Inside a drone's sealed camera ball, three sensors must keep the same aim and lose their heat to the ball's metal rear half. You're designing what carries them. Origin at the ball's centre, x aft, z up.

The zoom camera and thermal camera stand on the plane z = -12; the rangefinder hangs with its top at z = -14. M2 screw points (x, y): zoom (-12, 20), (12, 20); thermal (-5.8, -13.5), (-11.2, -24); rangefinder (-10, -3), (6, -3). Each also has two holes for 2 mm dowels: zoom (-13, 12), (15, 12); thermal (-11.2, -13.5), (-5.8, -24); rangefinder (-12, 3), (8, 3). A controller board is glued on at x = 7 to 21, y = -27 to -7. The rear half offers two pads at x = 23.5, with M2.5 threads at y = ±21, z = -25.

Together they give off 6.5 W. Aim must hold within 2 mrad. 120 a year.

The two mounting planes are 2 mm apart, so one 2 mm sheet serves both: cameras on top, rangefinder below. It is 54 mm wide and bends down at the rear into a flange that lies flat on the ball's pads. I choose 5052-H32 because it takes an inside bend radius of one thickness without cracking, which 6061-T6 may not.

The sheet is also the heat path. If all 6.5 W started at x = 0 and travelled 37 mm to the pads through its 54 x 2 mm section, the drop would be 6.5 x 0.037 / (138 x 0.000108) = 16 K. The metal stays bare.

The outline and screw holes are laser-cut. The six dowel holes are drilled and reamed in one jig, since they set the aim sideways. The thermal camera's pair is the closest, 11.8 mm apart, and there 2 mrad is only 0.024 mm. The M2 holes are 2.4 mm wide, so the screws clamp and the dowels locate.

Up and down, the dowels don't help: each sensor follows the sheet under it. A bow of only 0.1 mm along the 36.5 mm level part tilts its ends by 4 x 0.1 / 36.5 = 11 mrad, and a bent sheet can easily have that. So before the ball is closed, all three sensors are sighted on one far target, and the zoom camera and rangefinder get metal foil under one end until they agree with the thermal camera within 2 mrad.

The part in FreeCAD (millimetres):

```python
"""Sensor shelf. Carries the three sensors and leads their heat to the ball's rear half."""

import math

import FreeCAD as App
import Part
from FreeCAD import Vector

KEY_D = 2
SHELF_Z, SHELF_X, SHELF_HALF, SHELF_DROP, SHELF_THICK = -12, (-17, 23.5), 27, -30, 2
SHELF_SCREWS = [(y, -25) for y in (-21, 21)]
ZOOM_SCREWS, THERMAL_SCREWS, RANGE_SCREWS = [(-12, 20), (12, 20)], [(-5.8, -13.5), (-11.2, -24)], [(-10, -3), (6, -3)]
ZOOM_PINS, THERMAL_PINS, RANGE_PINS = [(-13, 12), (15, 12)], [(-11.2, -13.5), (-5.8, -24)], [(-12, 3), (8, 3)]  # two dowels set each sensor's aim sideways


def rod(d, start, way, length):
    return Part.makeCylinder(d / 2, length, Vector(*start), way)


DOWN = Vector(0, 0, -1)

(x0, x1), t = SHELF_X, SHELF_THICK


def side_point(x, z):
    return Vector(x, -SHELF_HALF, z)


# both bend radii share one centre
bend_x, bend_z = x1 - 2 * t, SHELF_Z - 2 * t
c = math.cos(math.radians(45))
outer = [side_point(bend_x, SHELF_Z), side_point(bend_x + 2 * t * c, bend_z + 2 * t * c), side_point(x1, bend_z)]
inner = [side_point(x1 - t, bend_z), side_point(bend_x + t * c, bend_z + t * c), side_point(bend_x, SHELF_Z - t)]

side = Part.Wire([
    Part.LineSegment(side_point(x0, SHELF_Z), outer[0]).toShape(),
    Part.Arc(*outer).toShape(),
    Part.LineSegment(outer[2], side_point(x1, SHELF_DROP)).toShape(),
    Part.LineSegment(side_point(x1, SHELF_DROP), side_point(x1 - t, SHELF_DROP)).toShape(),
    Part.LineSegment(side_point(x1 - t, SHELF_DROP), inner[0]).toShape(),
    Part.Arc(*inner).toShape(),
    Part.LineSegment(inner[2], side_point(x0, SHELF_Z - t)).toShape(),
    Part.LineSegment(side_point(x0, SHELF_Z - t), side_point(x0, SHELF_Z)).toShape(),
])
shelf = Part.Face(side).extrude(Vector(0, 2 * SHELF_HALF, 0))

holes = []
for x, y in ZOOM_SCREWS + THERMAL_SCREWS + RANGE_SCREWS:
    holes.append(rod(2.4, (x, y, SHELF_Z), DOWN, t))
for x, y in ZOOM_PINS + THERMAL_PINS + RANGE_PINS:
    holes.append(rod(KEY_D, (x, y, SHELF_Z), DOWN, t))
for y, z in SHELF_SCREWS:
    holes.append(rod(2.9, (x1, y, z), Vector(-1, 0, 0), t))

result = shelf.cut(holes)
Part.show(result)
```
